Design the front half of a toy robot's head. Datum: the neck's axis at its collar's top; y runs back, z up. The halves meet at y = 0, and the crown is at z = 69.8.

- Neck: 22 mm across up to z = 3.4, then a 26 mm flange. An O-ring on it, 23 mm outside with 1.5 mm cord, wants 15% squeeze to hold the head where a child turns it.
- Rear half: pegs 3 mm across and 3 long at x = ±27, z = 16.3. Hooks at x = ±14 to 18, underside z = 6.1, with barbs reaching 1 mm down and catching at y = -11.5. A tube for a 2.6 mm tapping screw at z = 64.5, with a socket 5.6 mm wide and 1 deep.
- Visor: 48 wide, from z = 7 to 61, held by 2.6 mm screws at x = ±27.6, z = 32.8, on faces at y = -18.

The hooks must be releasable from outside. 100,000 a year.

This half has to close round the neck, carry the visor and let go again for repair. It is an ABS moulding with 1.6 mm walls, drawn forwards.

The floor slips under the neck's flange. Its half bore is 22.55 mm across: (23 - 22.55) / 2 = 0.225 mm, 15% of the cord.

Two ledges beside the neck catch the hooks, with 0.2 mm of play at the barbs. The windows in front of them open downwards under the chin, so a thin tool can lift the barbs; one slide from below forms them. At the crown a screw boss stands 1 mm past the seam and enters the rear tube. With the two peg sockets it locates the halves.

The visor's opening leaves about 0.15 mm all round. Its two screw bosses stand beside the opening, so the screws go in from behind and stay hidden.

CAD program (build123d, mm):

```python
"""Head front. The brief's datum, the top of the neck's collar, lies at z = 330.2 here; x and y are the brief's."""

import cmath
import math
from functools import cache
from build123d import *

WALL = 1.6
DRAFT = 1.5  # shells and openings
PIN_DRAFT = 0.6  # bosses, wells and ribs
ROUND = 99  # a blend that takes all the room between two corners
SCREW_D, PILOT_D, CLEAR_D, WELL_D = 2.6, 2.1, 2.9, 5.2
BOSS_D, TUBE_D, SPIGOT = 5.4, 7.6, 1  # each boss enters its tube, which locates the halves


def spans(corners, blends):
    """A run of corners as straights and rounded turns, each a list of places along the run."""
    lengths, blends = [(b - a).length for a, b in zip(corners, corners[1:])], [0, *blends, 0]
    out = []
    for k, length in enumerate(lengths):
        a, b = blends[k] / length, blends[k + 1] / length
        if a + b > 0.85:
            a = a if a < min(b, 0.5) else 1 - b if b < 0.5 else 0.5
            b = 1 - a
        if a:
            out[-1].append(k + a)
        if a + b < 0.999:
            out.append([k + a, k + 1 - b])
        if b:
            out.append([k + 1 - b, k + 1])
    return out


def sunk(net, inset, parting, ends):
    """The net moved inward by inset; its edges stay on the parting plane, its first and last rows flat."""
    def normals(i, j):
        along = [net[k + 1][j] - net[k][j] for k in (i - 1, i) if 0 <= k < len(net) - 1]
        across = [net[i][k + 1] - net[i][k] for k in (j - 1, j) if 0 <= k < len(net[0]) - 1]
        return [a.cross(b).normalized() for a in along for b in across]

    inward = -math.copysign(1, sum(n.dot(parting.z_dir) for j in range(len(net[0])) for n in normals(len(net) // 2, j)))
    out = [[None] * len(row) for row in net]
    for i, row in enumerate(net):
        for j, point in enumerate(row):
            faces = [n * inward for n in normals(i, j)]
            mean = sum(faces, Vector()).normalized()
            rules = [(n, inset, 1) for n in faces] + [(Vector(e), inset * mean.dot(Vector(e)), 0.1) for e in ((1, 0, 0), (0, 1, 0), (0, 0, 1))]
            on_seam, on_end = j in (0, len(row) - 1), i in (0, len(net) - 1)
            rules += [(parting.z_dir, 0, 100)] * on_seam + [(ends[i > 0], inset, 100)] * on_end
            a, b, c = (sum((n * (tuple(n)[k] * weight) for n, _, weight in rules), Vector()) for k in range(3))
            goal = sum((n * (far * weight) for n, far, weight in rules), Vector())
            move = Vector(goal.dot(b.cross(c)), goal.dot(c.cross(a)), goal.dot(a.cross(b))) / a.dot(b.cross(c))
            move -= parting.z_dir * (move.dot(parting.z_dir) * on_seam)
            square = ends[i > 0] - parting.z_dir * ends[i > 0].dot(parting.z_dir)
            out[i][j] = point + move + square * (on_end * (inset - move.dot(ends[i > 0])) / square.dot(ends[i > 0]))
    return out


def sculpt(rows, along, across, parting, inset=0):
    """Half a body, lofted over rows of corners that run from the parting plane round to it again.
    along and across say how far the blends reach at the inner rows and corners; the flat ends lean in by the draft."""
    net, ends, pull = [[Vector(p) for p in row] for row in rows], [], Vector(*map(round, parting.z_dir))
    for i, k in ((0, 1), (-1, -2)):
        square = pull.cross(net[i][-1] - net[i][0]).normalized()
        square *= math.copysign(1, square.dot(net[k][0] + net[k][-1] - net[i][0] - net[i][-1]))
        ends.append((square - pull * slope(DRAFT)).normalized())
        square -= parting.z_dir * square.dot(parting.z_dir)
        net[i] = [p - square * ((p - net[i][0]).dot(ends[-1]) / square.dot(ends[-1])) for p in net[i]]
    down = spans([row[0] for row in net], along)
    round_about = spans(net[len(net) // 2], across)
    if inset:
        net = sunk(net, inset, parting, ends)

    def at(s, t):
        i, j = min(int(s), len(net) - 2), min(int(t), len(net[0]) - 2)
        low, high = (row[j] + (row[j + 1] - row[j]) * (t - j) for row in net[i:i + 2])
        return low + (high - low) * (s - i)

    def curve(points):
        return Edge.make_bezier(*points) if len(points) > 2 else Edge.make_line(*points)

    last, right = len(net) - 1, len(net[0]) - 1
    faces = [Face.make_bezier_surface([[at(s, t) for t in b] for s in a]) for a in down for b in round_about]
    chords = [[at(s, 0), at(s, right)] for s in (0, last)]
    faces += [Face(Wire([curve(chord), *(curve([at(s, t) for t in b]) for b in round_about)])) for s, chord in zip((0, last), chords)]
    faces.append(Face(Wire([*map(curve, chords), *(curve([at(s, t) for s in a]) for a in down for t in (0, right))])))
    return Solid(Shell(faces))


def slope(angle):
    return math.tan(math.radians(angle))


def facing(axis, side, at=0):
    """The plane square to x or y at that place, looking to one side. Its own x is the other of the two, its y is up or down."""
    return Plane((at, 0, 0), (0, 1, 0), (side, 0, 0)) if axis == "x" else Plane((0, at, 0), (1, 0, 0), (0, side, 0))


def spot(axis, at, point):
    """The point (y, z) at x = at, or (x, z) at y = at."""
    return Vector(at, *point) if axis == "x" else Vector(point[0], at, point[1]) if axis == "y" else Vector(*point, at)


def turned(axis, point, *profile):
    """A body of revolution about a line along x, y or z through point. The profile lists (diameter, place) from end to end; a last diameter of 0 ends it in a dome."""
    def at(d, place):
        return spot(axis, place, point) + spot(axis, 0, (0.6, 0.8)) * (d / 2)

    corners = [at(0, profile[0][1]), *(at(*p) for p in profile if p[0]), at(0, profile[-1][1])]
    edges = [Edge.make_line(a, b) for a, b in zip(corners, corners[1:] + corners[:1])]
    if not profile[-1][0]:
        edges[-2] = Edge.make_tangent_arc(corners[-1], spot(axis, 0, (0.6, 0.8)), corners[-2])
    return Solid.revolve(Face(Wire(edges)), 360, Axis(spot(axis, 0, point), spot(axis, 1, (0, 0))))


def post(axis, point, d, tip, root, draft=PIN_DRAFT):
    """A boss or core pin: d across at its tip, growing towards its root."""
    return turned(axis, point, (d, tip), (d + 2 * abs(root - tip) * slope(draft), root))


def prism(axis, corners, tip, root, draft=DRAFT, radius=0, grow=0):
    """A drafted extrusion along x, y or z: the corners, moved out by grow, at its tip; it widens towards its root.
    A corner's third number is its own radius."""
    points = [complex(*c[:2]) for c in corners]
    turn = math.copysign(1, sum((a.conjugate() * b).imag for a, b in zip(points, points[1:] + points[:1])))

    def outline(at, out):
        ends, edges = [], []
        place = lambda p: spot(axis, at, (p.real, p.imag))
        for k, point in enumerate(points):
            u, v = (w / abs(w) for w in (point - points[k - 1], points[(k + 1) % len(points)] - point))
            half, normal = cmath.phase(v / u) / 2, -1j * turn * (u + v) / abs(u + v)
            corner, r = point + normal * out / math.cos(half), (corners[k][2:] or [radius])[0]
            if r:
                r = max(r + out * math.copysign(1, half * turn), 0.2)
                reach, crown = r * abs(math.tan(half)), corner + (v - u) / abs(v - u) * r * (1 / math.cos(half) - 1)
                edges.append(Edge.make_three_point_arc(place(corner - u * reach), place(crown), place(corner + v * reach)))
            ends.append((place(corner - u * reach), place(corner + v * reach)) if r else (place(corner),) * 2)
            edges.append(None)
        lines = iter(Edge.make_line(a[1], b[0]) for a, b in zip(ends, ends[1:] + ends[:1]))
        return Wire([edge or next(lines) for edge in edges])

    if not draft:
        return Solid.extrude(Face(outline(tip, grow)), spot(axis, root - tip, (0, 0)))
    return Solid.make_loft([outline(tip, grow), outline(root, grow + abs(root - tip) * slope(draft))], ruled=True)


def oblong(u0, u1, v0, v1):
    return [(u0, v0), (u1, v0), (u1, v1), (u0, v1)]


def both_ways(corners):
    """Half an outline and its mirror image about the first coordinate."""
    return [*corners, *((-c[0], *c[1:]) for c in reversed(corners) if c[0])]


def beyond(parting):
    """All that lies behind a parting plane."""
    return Solid.make_box(1200, 1200, 300, parting.offset(-300).shift_origin(parting.offset(-300).from_local_coords((-600, -600, 0))))


def sign(value):
    return math.copysign(1, value)


def seat(axis, point, d, pin, tip, depth, root):
    """A boss with a straight, chamfered seat for a pin; a thinner core runs on below it."""
    way = sign(root - tip)
    bore = [(pin + 0.6, tip), (pin, tip + way * 0.3), (pin, tip + way * depth), (pin - 0.5, tip + way * depth), (pin - 0.5 - 2 * (abs(root - tip) - depth) * slope(PIN_DRAFT), root)]
    return post(axis, point, d, tip, root) - turned(axis, point, *bore)


def pilot_boss(axis, point, tip, root):
    """A boss for a tapping screw, cored down to its root."""
    return post(axis, point, BOSS_D, tip, root) - turned(axis, point, (SCREW_D + 0.1, tip), (PILOT_D, tip + sign(root - tip) * 0.4), (PILOT_D - 2 * abs(root - tip) * slope(PIN_DRAFT), root))


def screw_bosses(axis, screws, side, head):
    """For screws (point, place where the halves meet) put in from the side head: that half's tubes, or the other half's bosses."""
    if side == head:
        return [post(axis, point, TUBE_D, meet, meet + side * 60) for point, meet in screws]
    return [pilot_boss(axis, point, meet + head * SPIGOT, meet + side * 60) for point, meet in screws]


def screw_wells(axis, screws, head):
    """Through each tube: the socket for the boss, the screw's hole and the well for its head."""
    steps = [(BOSS_D + 0.35, 0), (BOSS_D + 0.15, SPIGOT), (CLEAR_D, SPIGOT), (CLEAR_D, SPIGOT + WALL), (WELL_D, SPIGOT + WALL), (WELL_D + 120 * slope(PIN_DRAFT), SPIGOT + WALL + 60)]
    return [turned(axis, point, *((d, meet + head * at) for d, at in steps)) for point, meet in screws]


def core_side(parting, body, openings=()):
    """All on the hollow side of a half shell's mid-wall, with the openings in its rim. Bosses and ribs end here."""
    return beyond(parting).fuse(body, *openings)


def within(room, features):
    return Compound([solid for feature in features for solid in (feature & room).solids()])


HEAD_Z, EAR_Z = 365, 364
HEAD_PROFILE = {-1: [(0, 400), (13, 399.5), (27.5, 391), (36, 372), (37, 348), (29.5, 333), (14, 331), (0, 330.5)],
                1: [(0, 400), (14, 399.5), (27.5, 391.5), (36, 374), (35.5, 350), (27.5, 336), (14, 331), (0, 330.5)]}  # (depth, z)
HEAD_TAPER = [(9, 1, {-1: 1, 1: 1}), (22, 0.89, {-1: 0.93, 1: 0.85}), (31, 0.65, {-1: 0.66, 1: 0.58}), (34.7, 0.3, {-1: 0.3, 1: 0.3})]  # x, share of the height, shares of the depth
EAR_D, EAR_X = 30, 41


@cache
def skull(side, inset=0):
    taper = [(-x, a, b) for x, a, b in reversed(HEAD_TAPER)] + HEAD_TAPER
    rows = [[(x, side * y * deep[side], HEAD_Z + (z - HEAD_Z) * high) for y, z in HEAD_PROFILE[side]] for x, high, deep in taper]
    return sculpt(rows, [ROUND] * 6, [ROUND] * 6, facing("y", side), inset)


@cache
def head_body(side, inset=0):
    with BuildPart() as body:
        add(skull(side, inset))
        for s in (1, -1):
            ear = [(EAR_D + 1.5 - 2 * inset, s * 26), (EAR_D - 2 * inset, s * (36.5 - 0.6 * inset)), (EAR_D - 2 - 1.3 * inset, s * (37.8 - inset)), (0, s * (EAR_X - inset))]
            add(turned("x", (0, EAR_Z), *ear) - beyond(facing("y", side)))
    return body.part


NECK_FLANGE_D = 26
NECK_FLANGE_Z = 333.6
NECK_BORE = 22.55
DIMPLE_D = 2.4
HEAD_DIMPLE = (0, 378)
PEG_D = 3
HEAD_SCREW, HEAD_PEGS = [((0, 394.7), 0)], [(-27, 346.5), (27, 346.5)]
VISOR = [(0, 336, 0), (21.5, 337, 8), (24.2, 366, 150), (23, 388, 10), (0, 392.5, 60)]  # half its outline: (x, z, radius)
CHIN_HALF = 20.5  # two lines run on from the visor's sides under the chin
VISOR_BACK, VISOR_LUG = -18, (27.6, 363)
SOUND_SLOTS = [(365.5, 7), (358, 11), (350.5, 7)]  # (z, half length)
HOOK_X = (14, 18)
HOOK_Z = 336.3
HOOK_Y = -11.5


def visor_outline(tip, root, grow):
    return prism("y", both_ways(VISOR[1:]), tip, root, 1, grow=grow)


def head_openings():
    return [turned("z", (0, 0), (NECK_BORE, 326), (NECK_BORE, NECK_FLANGE_Z + 2))]


def hook_windows():
    return [prism("z", oblong(s * (HOOK_X[0] - 0.3), s * (HOOK_X[1] + 0.3), HOOK_Y + 0.2, HOOK_Y - 3), HOOK_Z + 1, 305, 1) for s in (1, -1)]


def head_holes(side):
    if side < 0:
        chin_lines = [prism("y", oblong(s * CHIN_HALF, s * (CHIN_HALF + 0.4), 325, 343), -8, -40, PIN_DRAFT) - skull(-1, 0.3) for s in (1, -1)]
        return [visor_outline(-40, VISOR_BACK + 1.5, -0.1), *hook_windows(), *chin_lines]
    return [*screw_wells("y", HEAD_SCREW, side), post("y", HEAD_DIMPLE, DIMPLE_D, 30, 40, 5) - skull(1, -0.5), *(prism("y", oblong(-half, half, z - 0.9, z + 0.9), 31, 42, 2, 0.85) for z, half in SOUND_SLOTS)]


@cache
def head_core(side):
    return core_side(facing("y", side), head_body(side, WALL / 2), head_openings())


def head_shell(side, outside, features):
    floor = prism("y", oblong(-NECK_FLANGE_D / 2, NECK_FLANGE_D / 2, 331, NECK_FLANGE_Z - 0.2), 0, side * 30, PIN_DRAFT)
    rims = [turned("x", (0, EAR_Z), (EAR_D + 10, s * 25), (EAR_D + 6.5, s * 33), (EAR_D + 4.5, s * 34.8), (EAR_D - 4, s * 35.8)) - beyond(facing("y", side)) for s in (1, -1)]
    with BuildPart() as shell:
        add(head_body(side))
        add([*rims, *outside])
        add(head_body(side, WALL), mode=Mode.SUBTRACT)
        add(within(head_core(side), [floor, *screw_bosses("y", HEAD_SCREW, side, 1), *features]))
        add([*head_openings(), *head_holes(side)], mode=Mode.SUBTRACT)
    return shell.part


ledges = [prism("y", oblong(s * (HOOK_X[0] - 0.6), s * (HOOK_X[1] + 0.6), 329, HOOK_Z - 0.35), 0, -30, PIN_DRAFT) for s in (1, -1)]

result = head_shell(-1, [], [*ledges, *(pilot_boss("y", (s * VISOR_LUG[0], VISOR_LUG[1]), VISOR_BACK, -45) for s in (1, -1)), *(seat("y", peg, 5.2, PEG_D + 0.1, 0, 3.2, -45) for peg in HEAD_PEGS)])
```
